One piece has to seal two things where a sensor cable leaves a motor's plastic cap: the round cable, and the hatch beside it. IP65, with oil mist about. 100,000 a year.

Datum: the cap's flat top, in the cable's axis, x toward the shaft's output end. The cable is 4.7 mm thick and leaves straight up. The hatch runs from x −5.6 to −14.5 and is 17 mm wide.

A plastic clamp covers all this, from x −17 to +6.5 and 22 mm wide. Its feet keep it 0.8 mm off the top. They are 3.8 mm across, at (0, ±8). Locating pegs of 1.6 mm stand at (4, ±8). The cable passes the clamp, 8 mm high, in a hole that narrows from 6.9 mm at the bottom to 6.6 mm at the top.

Cable and hatch share one clamp, so an apron and a nose in one pressing of soft NBR, 40 Shore A, seal both at once. No second joint lies between them.

The apron is 1 mm thick, and the feet let the clamp squeeze it to 0.8 mm. It follows the clamp's outline 0.3 mm inside the edge and covers the hatch completely. Holes for the feet and pegs locate it. Outside the feet 0.8 mm of rubber is left, its narrowest strip.

The nose is 7.0 mm across, with a 4.7 mm bore for the cable. The clamp's hole narrows upward, so the nose enters easily and is pressed harder toward its end, by up to 0.4 mm in diameter. That closes it onto the jacket. It is 7.5 mm high and stops 0.5 mm below the clamp's top.

CAD program (OpenSCAD, mm):

```openscad
// Encoder grommet. Its apron is the gasket over the hatch; the clamp's hole squeezes its nose onto the cable. Origin: on the cap's flat top, in the cable's axis; X toward the shaft's output end.

$fn = 96;

FLANGE_T = 6.5;
FRAME_L = 45;
BRACKET_T = 5;
CAP_L = 23;
FRAME_Z = -FLANGE_T;
BRACKET_Z = FRAME_Z - FRAME_L;
CAP_Z = BRACKET_Z - BRACKET_T;
LEAD_IN = 0.5;
GASKET_T = 1;
GASKET_INSET = 0.3;
OUTLET_W = 22;
OUTLET_FRONT_Z = -56;
ENCODER_EXIT_Z = -62.5;
CLAMP_H = 8;
CLAMP_R = 0.8;
CLAMP_SCREW_PITCH = 16;
CLAMP_PEG_D = 1.6;
CLAMP_PEG_AT = [4, 8];
CLAMP_STANDOFF_D = 3.8;
ENCODER_CABLE_D = 4.7;
BUSH_NOSE_D = 6.6;
BUSH_SQUEEZE = 0.4;
OUTLET_FRONT = OUTLET_FRONT_Z - ENCODER_EXIT_Z;
OUTLET_REAR = CAP_Z - CAP_L - ENCODER_EXIT_Z;
CLAMP_SCREW_AT = [for (side = [-1, 1]) [0, side * CLAMP_SCREW_PITCH / 2]];
CLAMP_PEGS = [for (side = [-1, 1]) [CLAMP_PEG_AT[0], side * CLAMP_PEG_AT[1]]];
eps = 0.01;

module outlet_outline(inset = 0) {
    r = max(2 * CLAMP_R - inset, CLAMP_R);
    translate([(OUTLET_FRONT + OUTLET_REAR) / 2, 0])
        offset(r = r)
            square([OUTLET_FRONT - OUTLET_REAR - 2 * (inset + r), OUTLET_W - 2 * (inset + r)], center = true);
}

module grommet() {
    difference() {
        union() {
            linear_extrude(GASKET_T)
                difference() {
                    outlet_outline(GASKET_INSET);
                    for (at = CLAMP_SCREW_AT)
                        translate(at) circle(d = CLAMP_STANDOFF_D);
                    for (at = CLAMP_PEGS)
                        translate(at) circle(d = CLAMP_PEG_D);
                }
            cylinder(d = BUSH_NOSE_D + BUSH_SQUEEZE, h = CLAMP_H - LEAD_IN);
        }
        translate([0, 0, -eps])
            cylinder(d = ENCODER_CABLE_D, h = CLAMP_H - LEAD_IN + 2 * eps);
    }
}

grommet();
```
